- Two 10 × 19 × 5 mm ball bearings carry a camera's hollow pan spindle. This piece keeps their outer rings 6 mm apart.
- Datum: the spindle's axis and the rear face of the front bearing.
- Housing bore: 18.99 mm.
- The outer rings may be touched only outside 16.5 mm diameter.
- A separate sleeve, 12.4 mm outside, 10.1 mm bore and 6 mm long, stands loose between the inner rings and turns with the spindle. The spindle goes in last, from the front, and has to find this sleeve's bore without help.
- Load: water pressure pushes the spindle rearward with up to 53 N, which passes through the outer rings.
- Dry inside, 0 to 50 °C. One per camera, 60 a year.

A plain ring would hold the bearings apart, but the loose sleeve inside could drop to one side and block the spindle. So the ring gets a waist.

Over the middle 4 mm the bore narrows to 13 mm, 0.3 mm clear of the sleeve all round. The sleeve then sits near enough to centre for the chamfers to guide the spindle in, and it still turns freely once the spindle holds it.

For the last 1 mm at each end the bore opens to 16.5 mm, so that only the outer rings are touched. The outside is 18.85 mm, an easy slide into the housing. The length is 6 mm, the same as the sleeve's.

After chamfering, the end faces have 43 mm² each, so 53 N makes 1.2 MPa. Aluminium is ample, and the piece is turned from bar.

CAD program (FreeCAD, mm):

```python
"""Bearing spacer. Stands between the outer rings; its waist keeps the inner spacer in line until the spindle is in.

Z runs rearward along the spindle's axis; the rear face of the front bearing is at z = 47."""

import FreeCAD as App
import Part
from FreeCAD import Vector

B6800 = (10, 19, 5)
PAN_BEARINGS = (42, 53)
INNER_SHOULDER_D, OUTER_SHOULDER_D = 12.4, 16.5  # what bears on the rings of the pan bearings
EDGE = 0.2

front, rear = PAN_BEARINGS[0] + B6800[2], PAN_BEARINGS[1]
outside = (B6800[1] - 0.15) / 2
shoulder = OUTER_SHOULDER_D / 2
waist = (INNER_SHOULDER_D + 0.6) / 2

# The half section of the turned piece: (radius, z), with lead-in chamfers
points = [
    (outside - EDGE, front),
    (outside, front + EDGE),
    (outside, rear - EDGE),
    (outside - EDGE, rear),
    (shoulder + EDGE, rear),
    (shoulder, rear - EDGE),
    (shoulder, rear - 1),
    (waist + EDGE, rear - 1),
    (waist, rear - 1 - EDGE),
    (waist, front + 1 + EDGE),
    (waist + EDGE, front + 1),
    (shoulder, front + 1),
    (shoulder, front + EDGE),
    (shoulder + EDGE, front),
]
section = Part.Face(Part.makePolygon([Vector(r, 0, z) for r, z in points + points[:1]]))
spacer = section.revolve(Vector(0, 0, 0), Vector(0, 0, 1), 360)

result = spacer
Part.show(result)
```
